This arm carries one side of two road wheels and lets them follow the floor. Datum is its pivot, a 15 mm bronze journal. The wheel axles sit 83 in front and behind, 3 below the pivot, held by M5 screws. Tie rods to the arm on the wheels' other side take M5 screws at ±53, 17.5 below.

Coil springs, 18 outside, 13 inside and 15 long when closed, stand at ±43 on 2 mm seats whose undersides are 11 below the pivot. The upper seats are 13 above it at the front and 14 at the rear. The swing must end solidly somewhere between 2 and 4 degrees each way, before the springs close.

The arm lives in a 4.5 mm gap between a fixed plate and the moving track. More than 32 to either side of the pivot the plate ends 15 above it at the front and 16 at the rear, which leaves room for screw heads; from that edge a 10 mm wide peg hangs into each spring. The floor is 36 below the pivot; keep 10 clear. With its drive at peak, the track can press one axle up with 286 N, and half the robot's weight adds 61; this arm takes half of that, 174 N. Dust and grit. 600 a year.

A 4.5 mm gap calls for a flat plate, so this is 3 mm stainless cut by laser, with only the pivot hole reamed. At 600 a year one cut profile with no bends is cheap, and it has no paint to scrape off.

The profile does the other jobs too. A 10 mm wide peg rises through each spring and, with the plate's peg beside it, keeps it in place. Its top stands 10.9 above the pivot, so it meets the upper seat after 2.6 degrees at the front and 3.9 at the rear, and the springs, still 20 long, never close.

The beam under the springs is 14 deep and its lower edge stays 11 off the floor. With 174 N at the axle, 40 from the spring, it carries 7.0 N m on 98 mm³, or 71 MPa, about a third of what the steel yields at. Round bosses of 26 surround the axle holes.

CAD program (FreeCAD, mm):

```python
"""Rocker, in side view: x runs along it and y up from the floor, with the pivot at (0, 36)."""

import FreeCAD as App
import Part
from FreeCAD import Vector
from math import acos, atan2, cos, hypot, sin, tan

SHEET = 3
CLEAR = {3: 3.4, 4: 4.5, 5: 5.5, 8: 9}
TRACK_TOOTH = (2.6, 0.7, 4)
WHEEL_X = 83
WHEEL_D = 50
WHEEL_Z = WHEEL_D / 2 + 2 * TRACK_TOOTH[2]
BOGIE_Z = 36
BOGIE_BUSH_D = 15
ROCKER_LOW, ROCKER_BOSS, ROCKER_SEAT = 11, 13, 25
TIES = [(e * 53, 18.5) for e in (-1, 1)]
SPRING_X = 43
PEG_W = 10
PEG_TOP = 46.9


def outline(*corners):
    """Edges of an open line through corners (x, y) or (x, y, radius)."""
    points = [Vector(c[0], c[1], 0) for c in corners]
    edges = []
    start = points[0]
    for i in range(1, len(corners) - 1):
        p = points[i]
        if len(corners[i]) == 2:
            edges.append(Part.LineSegment(start, p).toShape())
            start = p
            continue
        radius = corners[i][2]
        u = (points[i - 1] - p).normalize()
        v = (points[i + 1] - p).normalize()
        a = u.getAngle(v) / 2
        setback = radius / tan(a)
        first, last = p + u * setback, p + v * setback
        middle = p + (u + v).normalize() * (radius / sin(a) - radius)
        edges.append(Part.LineSegment(start, first).toShape())
        edges.append(Part.Arc(first, middle, last).toShape())
        start = last
    edges.append(Part.LineSegment(start, points[-1]).toShape())
    return edges


def both_sides(half):
    """Corners of the +x half, followed by their mirror images."""
    return [*half, *[(-c[0], *c[1:]) for c in half[::-1]]]


def tangent(point, centre, radius, turn):
    """Where a line from point touches the circle; turn 1 is anticlockwise from the point as seen from the centre."""
    dx, dy = point[0] - centre[0], point[1] - centre[1]
    a = atan2(dy, dx) + turn * acos(radius / hypot(dx, dy))
    return centre[0] + radius * cos(a), centre[1] + radius * sin(a)


def circles(points, d):
    return [Part.makeCylinder(d / 2, SHEET, Vector(x, y, 0)) for x, y in points]


axle = (WHEEL_X, WHEEL_Z)
heel, throat = (62, ROCKER_LOW), (SPRING_X + 12, ROCKER_SEAT)
boss_low = tangent(heel, axle, ROCKER_BOSS, 1)
boss_top = tangent(throat, axle, ROCKER_BOSS, -1)


def boss(e):
    """The round end of the rocker on side e."""
    return Part.Arc(Vector(e * boss_low[0], boss_low[1], 0),
                    Vector(e * (WHEEL_X + ROCKER_BOSS), WHEEL_Z, 0),
                    Vector(e * boss_top[0], boss_top[1], 0)).toShape()


lower = [boss_low, (*heel, 8), (17, ROCKER_LOW, 3), (6, 17.5, 3)]
# pegs guide the springs, and meet the upper seats at the end of the travel
peg = [(SPRING_X + PEG_W / 2, ROCKER_SEAT), (SPRING_X + PEG_W / 2, PEG_TOP, 1.5),
       (SPRING_X - PEG_W / 2, PEG_TOP, 1.5), (SPRING_X - PEG_W / 2, ROCKER_SEAT)]
upper = [boss_top, throat, *peg, (SPRING_X - 11, ROCKER_SEAT), (29, 33, 3), (18, BOGIE_Z + 12, 6)]

edges = [*outline(*both_sides(upper)), boss(-1), *outline(*both_sides(lower)[::-1]), boss(1)]
rocker = Part.Face(Part.Wire(edges)).extrude(Vector(0, 0, SHEET))

holes = circles(TIES + [(e * WHEEL_X, WHEEL_Z) for e in (-1, 1)], CLEAR[5])
holes += circles([(0, BOGIE_Z)], BOGIE_BUSH_D)
rocker = rocker.cut(holes)

result = rocker
Part.show(result)
```
